- The end of a hopping robot's leg, between its steel rod and a moving sole plate. One a year.
- Datum: the foot's underside, on the leg's axis.
- Above: the rod is a tube, 25 mm outside and 20.6 inside, with an M22 × 1 inner thread 14 mm deep. Its end face sits at 6 mm.
- Below: a sole plate, 54 mm across, rises 1 mm and then rests on the underside. Its 12 mm stem slides in a bush, 15 mm outside, from 7 to 47 mm. A return spring 14.5 mm across lies below the bush. The stem's 9 mm tip is held by a 3 mm cross pin at 52 mm.
- A switch, 8 mm across and 1 thick, lies 14 mm off the axis and is pressed by a 3 mm pad on the plate. Its two 1.4 mm leads leave sideways and must not pull on it; a 17 × 6 × 2 mm grip with M3 threads 11 mm apart is supplied.
- At full stroke the top meets a rubber ring, 37 inside and 62 outside.
- Load: 750 N at landing, possibly all on one edge.

The underside must carry the whole landing, so that neither switch nor stem does. I make it a flat disc, 54 mm across and 6 mm thick. With 750 N on its edge, 14.5 mm out from the rod, bending beside the switch's slot is 750 × 14.5 / 245 = 44 MPa. That suits 6061, turned and anodised black.

An M22 × 1 spigot screws into the rod. Above it a 20 mm neck runs on inside the rod to 57 mm. This gives the stem a long guide without lengthening the leg. The neck is bored 15 mm for bush and spring, then 13 mm so that the stem's tip moves freely, with a reamed cross hole for the pin.

The switch lies in a slot 3.2 mm deep. With the plate fully up, the 3 mm pad is squeezed by a known 0.8 mm. A groove 1.1 mm deeper takes the leads. It is shallower than their 1.4 mm, so the grip plate clamps them. Two countersunk M3 holes from above hold the grip. The slots are milled after turning.

The model, in build123d:

```python
"""Foot. Its underside is the sole plate's stop, and takes the whole landing; the switch lies sunk in it. Its neck holds the stem's bush, up inside the rod."""

from collections import namedtuple
from build123d import *

FOOT_D = 54
LEAD_IN = 0.5
ROD_THREAD = 22
THREAD_L = 12
FOOT_T = 6
SOLE_TRAVEL = 1
SOLE_STEM_D = 12
FOOT_NECK, SOLE_BUSH, SOLE_PIN, SOLE_PIN_Z = (20, 57), (15, 40), (3, 20), 52  # heights count from the foot's underside
SOLE_SPRING_L = 8
FOOT_SWITCH, FOOT_SWITCH_Y, SWITCH_PAD, SWITCH_GAP = (8, 1), 14, (8, 3), 0.2
GRIP, GRIP_Y, GRIP_SCREW_X = (17, 6, 2), 21.5, 5.5
LEAD_GROOVE = (3, 1.1)
PITCH = {3: 0.5, 4: 0.7, 5: 0.8, 6: 1}
CLEARANCE = {3: 3.4, 4: 4.5, 5: 5.5, 6: 6.6}
DOWN = (0, 0, -1)
Holes = namedtuple("Holes", "kind d spots way depth through sink", defaults=(True, 0))


def sunk(screw, spots, way, depth):
    return Holes("drill", CLEARANCE[screw], spots, way, depth, sink=2.24 * screw)


def reamed(d, spots, way, depth, through=True):
    return Holes("ream", d, spots, way, depth, through, d + 0.6)


def facing(spot, way):
    """A place at spot whose z points along way."""
    return Plane(spot, x_dir=(0, 1, 0) if abs(way[0]) > 0.9 else (1, 0, 0), z_dir=way).location


def half_section(*steps):
    """Half of a turned shape, from its corners: (diameter, z) or (diameter, z, chamfer)."""
    spots, outline = [Vector(step[0] / 2, step[1]) for step in steps], []
    for k, (step, spot) in enumerate(zip(steps, spots)):
        neighbours = (spots[k - 1], spots[(k + 1) % len(spots)])
        outline += [spot + (other - spot).normalized() * step[2] for other in neighbours] if len(step) > 2 else [spot]
    return Plane.XZ * Face(Wire.make_polygon(outline))


def drill(*table):
    """Cuts a table of holes into the part in hand. A blind tapped hole is drilled two pitches deeper than its thread."""
    for row in table:
        mouth = [(0, -1), (max(row.sink, row.d), -1)] + ([(row.sink, 0), (row.d, (row.sink - row.d) / 2)] if row.sink else [])
        if row.through:
            end = [(row.d, row.depth + 0.5), (0, row.depth + 0.5)]
        elif row.kind == "drill":
            end = [(row.d, row.depth), (0, row.depth + 0.3 * row.d)]
        else:
            core, deep = (row.d - PITCH[row.d], row.depth + 2 * PITCH[row.d]) if row.kind == "tap" else (row.d - 0.3, row.depth + 0.5)
            end = [(row.d, row.depth), (core, row.depth), (core, deep), (0, deep + 0.3 * core)]
        with Locations(*[facing(spot, row.way) for spot in row.spots]):
            add(Solid.revolve(half_section(*mouth, *end), 360, Axis.Z), mode=Mode.SUBTRACT)


THREAD_RELIEF = 2


def rod_spigot(face, way):
    """Corners of an M22 x 1 spigot with its relief, from the face outward."""
    relief = ROD_THREAD - 2
    return [(relief, face), (relief, face + way * THREAD_RELIEF), (ROD_THREAD, face + way * THREAD_RELIEF), (ROD_THREAD, face + way * THREAD_L, 0.8)]


SOLE_BUSH_Z = SOLE_SPRING_L - SOLE_TRAVEL
SOLE_BUSH_TOP = SOLE_BUSH_Z + SOLE_BUSH[1]
FOOT_POCKET = SWITCH_PAD[1] - SOLE_TRAVEL + SWITCH_GAP + FOOT_SWITCH[1]
FOOT_SLOTS = [((0, FOOT_SWITCH_Y), (0, FOOT_D / 2), FOOT_SWITCH[0] + 1, FOOT_POCKET), ((-GRIP_SCREW_X, GRIP_Y), (GRIP_SCREW_X, GRIP_Y), GRIP[1] + 0.5, FOOT_POCKET),
              ((0, FOOT_SWITCH_Y + FOOT_SWITCH[0] / 2), (0, FOOT_D / 2), LEAD_GROOVE[0], FOOT_POCKET + LEAD_GROOVE[1])]
FOOT_HOLES = [sunk(3, [(s * GRIP_SCREW_X, GRIP_Y, FOOT_T) for s in (-1, 1)], DOWN, FOOT_T - FOOT_POCKET),
              reamed(SOLE_PIN[0] - 0.03, [(FOOT_NECK[0] / 2, 0, SOLE_PIN_Z)], (-1, 0, 0), FOOT_NECK[0])]

(neck, top), seat, above = FOOT_NECK, SOLE_BUSH[0], SOLE_STEM_D + 1
with BuildPart() as foot:
    revolve(half_section((seat, 0, LEAD_IN), (FOOT_D, 0, 0.3), (FOOT_D, FOOT_T, 1), *rod_spigot(FOOT_T, 1), (neck, FOOT_T + THREAD_L), (neck, top, LEAD_IN),
                         (above, top), (above, SOLE_BUSH_TOP), (seat, SOLE_BUSH_TOP)), Axis.Z)
    for a, b, width, depth in FOOT_SLOTS:
        with BuildSketch():
            SlotCenterPoint((Vector(a) + Vector(b)) / 2, b, width)
        extrude(amount=depth, mode=Mode.SUBTRACT)
    drill(*FOOT_HOLES)

result = foot.part
```
